A mower's front wheel hangs from a bent steel fork, 4 mm thick. I need the upright spindle that joins the fork to the steering head. 6,000 a year, two per machine.

Datum: the fork's top face, z up. The fork has a 14 mm hole and four M4 threads on a 32 mm circle. Two bearings with 15 mm bores lie at z = 9 to 16 and 29 to 36, in a head that begins at z = 8. A steering gear with a D-shaped bore sits at z = 40 to 59 and brings up to 3.5 N m; it must be kept from sliding off.

The wheel motor's lead, 4 mm thick with a 9 mm round plug, comes over the fork from one side and must go up inside. Off the ground, the spindle must drop 4 mm under 15 N to signal a lift. A side push of up to 116 N acts at the ground, 124 mm below the datum. Wet and dirty below the bearings, dry above: a 15 mm shaft seal runs on the spindle at z = 17 to 22, and a split rubber bung closes its top round the lead.

The lead decides the section: a 9.5 mm bore passes the 9 mm plug, inside a 14.97 mm journal that slides freely in 15 mm bearings, so that the spindle can drop. At the lower bearing the side push gives 116 N x 136 mm = 15.8 N m, or 57 MPa in the hollow section. Stainless 303 carries that, resists the wet and turns well. Both journals are cut in one chucking, so they run true. The seal runs between them on the same diameter, which needs a finish of Ra 0.2 to 0.8 µm there, and the bung plugs the bore's upper end. The seal's greased lip also drags on the drop: pressed on with about 0.2 N per mm round its 47 mm, at a friction of 0.5, it takes 5 N of the 15 N. After a long rest it can stick harder, so the drop must still be tried then.

Below, a 42 mm flange, 7 mm thick, lies on the fork, centred by a 13.9 mm spigot. Four counterbored holes sink the screw heads, because the steering head is close above. A groove 5 mm wide and 5 mm high under the flange lets the lead in from the side. An 18 mm shoulder at z = 9 carries the lower bearing's inner ring.

From z = 40 a flat, 6.5 mm from the axis, drives the gear and still leaves 1.75 mm of wall. A circlip groove at z = 59 holds the gear.

CAD program (FreeCAD, mm):

```python
"""Steering spindle."""

import math
import FreeCAD as App
import Part
from FreeCAD import Vector

FORK_T = 4
FORK_Z = 120
SPINDLE_Z, SPINDLE_CIRCLE, SPINDLE_FLAT, SPINDLE_FLANGE = FORK_Z + FORK_T, 16, 6.5, 7
SPINDLE_BORE, LEAD_WAY, SPINDLE_SINK = 9.5, 5, (7.5, 4.2)  # the bore passes the motor's plug; the groove for its lead; the counterbores
HEAD_TOP = 160
LOWER_RACE = 133
WHEEL_DROP = 4  # off the ground the spindle slides down so far in its bearings, which signals a lift
GEAR_WIDE = 8


def polar(radius, angle):
    return radius * math.cos(math.radians(angle)), radius * math.sin(math.radians(angle))


def stepped(z, steps, edge=0.5, inside=False):
    """The line (radius, z) of a shaft or bore from z through steps (diameter, end), its outer corners chamfered."""
    line, way = [], 1 if inside else -1
    for k, (d, end) in enumerate(steps):
        rises = [min(edge, way * (steps[j][0] - d) / 4) if 0 <= j < len(steps) else edge for j in (k - 1, k + 1)]
        line += [(d / 2 + way * rises[0], z), (d / 2, z + rises[0])] if rises[0] > 0 else [(d / 2, z)]
        line += [(d / 2, end - rises[1]), (d / 2 + way * rises[1], end)] if rises[1] > 0 else [(d / 2, end)]
        z = end
    return line


def section(outside, inside):
    """The half section of a turned piece, in the plane through its axis."""
    points = [Vector(r, 0, z) for r, z in outside + inside[::-1]]
    return Part.Face(Part.makePolygon(points + points[:1]))


def groove(diameter, z0, z1):
    base = Vector(0, 0, z0)
    return Part.makeCylinder(diameter / 2 + 2.5, z1 - z0, base).cut(Part.makeCylinder(diameter / 2, z1 - z0, base))


def square(radius, turn=45):
    return [polar(radius, turn + 90 * k) for k in range(4)]


GEAR_HUB, GEAR_BOSS = 1, (24, 10)  # under the steering gear's teeth, and over them
STEER_GEAR_Z = HEAD_TOP + WHEEL_DROP + GEAR_HUB
GEAR_Z = STEER_GEAR_Z - GEAR_HUB - SPINDLE_Z  # along the spindle, from its flange's face
SPINDLE_CLIP = GEAR_Z + GEAR_HUB + GEAR_WIDE + GEAR_BOSS[1]
SPINDLE_OUT = stepped(-2, [(13.9, 0), (42, SPINDLE_FLANGE), (18, LOWER_RACE - SPINDLE_Z), (14.97, SPINDLE_CLIP + 3.5)])  # it slides in its bearings
SPINDLE_IN = stepped(-2, [(SPINDLE_BORE, SPINDLE_CLIP + 3.5)], 0.8, True)
SPINDLE_GROOVE = (14.3, SPINDLE_CLIP, SPINDLE_CLIP + 1.1)  # DIN 471


def flat(offset, z0, z1):
    """What a flat takes off a shaft, on its +x side."""
    return Part.makeBox(10, 20, z1 - z0, Vector(offset, -10, z0))


spindle = section(SPINDLE_OUT, SPINDLE_IN).revolve(Vector(0, 0, 0), Vector(0, 0, 1), 360)
spindle = spindle.cut(groove(*SPINDLE_GROOVE))
spindle = spindle.cut(flat(SPINDLE_FLAT, GEAR_Z, SPINDLE_CLIP + 4))
spindle = spindle.cut(Part.makeBox(25, LEAD_WAY, LEAD_WAY + 3, Vector(0, -LEAD_WAY / 2, -3)))
for x, y in square(SPINDLE_CIRCLE):
    hole = Part.makeCylinder(2.25, SPINDLE_FLANGE, Vector(x, y, 0))
    sink = Part.makeCylinder(SPINDLE_SINK[0] / 2, SPINDLE_SINK[1], Vector(x, y, SPINDLE_FLANGE - SPINDLE_SINK[1]))
    spindle = spindle.cut(hole).cut(sink)

result = spindle.removeSplitter()
Part.show(result)
```
